In a powered finger mechanism, a flat link swings on a fixed steel journal. The link must run well to the side of the part that holds the journal. This piece is the link's bearing and keeps it at that distance.

Interfaces, measured along the journal from the holding part's face:
- the link's inner face lies at 4.8 mm; the link is 1.5 mm thick and has a 5.00 mm hole;
- the journal is 3.4 mm across and its head begins at 6.4 mm.

A moving side plate is cut away to a radius of 3.3 mm round the journal, and nothing may touch it. The link pulls or pushes with 24 N at most. No lubricant is allowed near the patient's hand. 400 pieces a year are needed.

Bearing and spacer are one turned acetal piece, so there is no loose washer to lose and the long bore keeps the link square. Acetal on steel needs no lubricant.

The end that enters the link is 5.04 mm across and 1.5 mm long, a press fit in the 5.00 mm hole with a 0.2 mm chamfer to lead it in. Behind it the body grows to 5.6 mm, which makes a shoulder for the link. It is 4.8 mm long to set the distance. At 2.8 mm radius it clears the side plate's cut-out by 0.5 mm.

The bore is turned to 3.5 mm, 0.1 mm over the journal. The press fit closes it by about 0.04 mm inside the link, so about 0.06 mm of play is left there and the link still turns freely. The total length of 6.3 mm leaves 0.1 mm under the head.

The link pulls near the outer end. If only the last 2.25 mm bears, the peak pressure is 2 x 24 / (3.4 x 2.25) = 6.3 MPa, which is low for acetal.

CAD program (FreeCAD, mm):

```python
"""Pull spacer. Z = 0 is the shoulder that meets the link, 4.8 mm from the holding part's face; +Z points to the journal's head."""

import FreeCAD as App
import Part
from FreeCAD import Vector

ROLLER_W = 4
THRUST_T = 0.6
THRUST_HUB = 0.3
TRACK_T = 4.4
CHEEK_T = 1.5
CHEEK_GAP = ROLLER_W + 2 * (THRUST_T + THRUST_HUB)
CHEEK_OUT = CHEEK_GAP / 2 + CHEEK_T
LINK_T = 1.5
BUSH_D = 5
BUSH_GRIP = 0.04
BUSH_BORE = 3.5
BUSH_LEAD = 0.2
FLANGE_D = 5.6
FLANGE_T = 0.3
HUB_PROUD = 0.2
END_PLAY = 0.1
COLLAR_T = 0.5
PULL_ARM_Z = CHEEK_OUT + HUB_PROUD + END_PLAY + COLLAR_T  # inner faces, from the middle of the finger
PULL_LINK_Z, PUSH_LINK_Z = PULL_ARM_Z + LINK_T + FLANGE_T, CHEEK_OUT + 0.5
SPACERS = {"Pull": PULL_LINK_Z - TRACK_T / 2, "Push": PUSH_LINK_Z - TRACK_T / 2}
diameter = BUSH_D
length = LINK_T
bore = BUSH_BORE
flange_d = FLANGE_D
flange_t = SPACERS["Pull"]

part = Part.makeCylinder((diameter + BUSH_GRIP) / 2, length)
part = part.makeChamfer(BUSH_LEAD, [e for e in part.Edges if e.CenterOfMass.z > length - 1e-4])
part = part.fuse(Part.makeCylinder(flange_d / 2, flange_t, Vector(0, 0, -flange_t))).removeSplitter()
part = part.cut(Part.makeCylinder(bore / 2, flange_t + length + 2, Vector(0, 0, -flange_t - 1)))

result = part
Part.show(result)
```
